Design the piece that joins an actuator rod to a robot finger and closes the finger by pulling. From the knuckle axis, the rod's eye runs on a line 7 mm toward the palm side, from 5.9 mm below the axis (open) to 15.9 mm below (closed); it is 2 mm thick, of 2.2 mm radius, with a 2.03 mm hole for a 2 mm pin. The finger's crank pin, also 2 mm, goes round the knuckle at 7.4 mm radius, from 5.0 mm above to 5.0 mm below, and lies 5.46 mm toward the palm at both ends. The finger's window is 8.4 mm wide there, and a bush flange stands 3.3 mm below the eye's centre at its lowest. The pull peaks at 276 N, the part is in view, and 8,000 are used yearly.

Rod eye and crank pin are 10.9 mm apart along the rod and 1.54 mm across it at both ends of travel, so the centres must be 11 mm apart.

The lower end is a fork 6.4 mm wide with a 2.3 mm slot for the rod's eye. Its pin is pressed into 1.98 mm holes, with a small countersink on one side, and turns in the eye. The two cheeks keep about 9 mm² beside the pin: 276 / 9 = 31 MPa. The 2.1 mm end radius passes the flange.

The upper end turns on the crank pin with a 2.03 mm hole. I widen it to 8.2 mm, nearly the full window, so the pin sees only 276 / (2 x 8.2) = 17 MPa and the link can't wander sideways.

At 8,000 a year a mould for 316 steel pays: fork and wide barrel come out in one shot, and only reaming and polishing remain.

The model, in build123d:

```python
"""Drive link. The origin is the centre of the fork's pin, not the knuckle axis; X runs along the pins, Z up to the crank pin."""

import cmath
import math
from collections import namedtuple
from build123d import *

X = Vector(1, 0, 0)
Bore = namedtuple("Bore", "kind at along d depth sink", defaults=[0])
TIGHT, FREE = 1.98, 2.03  # reamed holes that hold a pin, or turn on it
SLOT = 2.3
EYE_R = 2.2
PIN_SINK = 2.4
PITCH = {1.6: 0.35, 2: 0.4, 2.5: 0.45, 3: 0.5, 4: 0.7, 5: 0.8, 10: 0.75}
DRIVE_L = 11
DRIVE_HALF, DRIVE_HEAD = 3.2, 4.1


def turned(point, degrees):
    return point * cmath.rect(1, math.radians(degrees))


def angle(point):
    return math.degrees(cmath.phase(point))


def yz(point, *more):
    return (point.real, point.imag, *more)


def outline(plane, corners):
    """A face drawn anticlockwise round corners (u, v) and circles (u, v, r); a negative r is a hollow."""
    circles = [(complex(*c[:2]), c[2] if len(c) > 2 else 0) for c in corners]
    pairs = list(zip(circles, circles[1:] + circles[:1]))
    normals = [(b - a) / abs(b - a) * cmath.rect(1, -math.acos((r - s) / abs(b - a))) for (a, r), (b, s) in pairs]
    edges = []
    for k, ((a, r), (b, s)) in enumerate(pairs):
        before, after = normals[k - 1], normals[k]
        if r:
            sweep = angle(after / before) % math.copysign(360, r)
            edges.append(Edge.make_three_point_arc(*(yz(a + r * n) for n in (before, turned(before, sweep / 2), after))))
        edges.append(Edge.make_line(yz(a + r * after), yz(b + s * after)))
    return plane * Face(Wire(edges))


def reamed(half, *pins, sink=0):
    """Pin holes (point, diameter) right across a link."""
    return [Bore("ream", (half, *yz(point)), -X, d, 2 * half + 1, sink) for point, d in pins]


def drilled(bores):
    """What drills, reamers and taps take away; a tap's drill runs two pitches deeper."""
    cuts = []
    for kind, start, along, d, depth, sink in bores:
        core, deep = ((d - PITCH[d]) / 2, depth + 2 * PITCH[d]) if kind == "tap" else (d / 2, depth)
        mouth = [(sink / 2, 0), (d / 2, (sink - d) / 2)] if sink else [(d / 2, 0)]
        step = [(core, depth), (core, deep)] if kind == "tap" else []
        half = outline(Plane.XZ, [(0, 0), *mouth, (d / 2, depth), *step, (0, deep + 0.6 * core)])
        cuts.append(Plane(start, z_dir=along) * Solid.revolve(half, 360, Axis.Z))
    return cuts


DRIVE_BORES = [*reamed(DRIVE_HALF, (0, TIGHT), sink=PIN_SINK), *reamed(DRIVE_HEAD, (DRIVE_L * 1j, FREE))]


def drive_link_moulding():
    with BuildPart() as link:
        extrude(outline(Plane.YZ, [(0, 0, EYE_R - 0.1), (0, DRIVE_L, EYE_R - 0.1)]), DRIVE_HALF, both=True)
        with Locations((0, 0, DRIVE_L)):
            Cylinder(EYE_R, 2 * DRIVE_HEAD, rotation=(0, 90, 0))
        Box(SLOT, 6, 2 * EYE_R + 1.2, mode=Mode.SUBTRACT)
    return link.part


with BuildPart() as link:
    add(drive_link_moulding())
    add(drilled(DRIVE_BORES), mode=Mode.SUBTRACT)

result = link.part
```
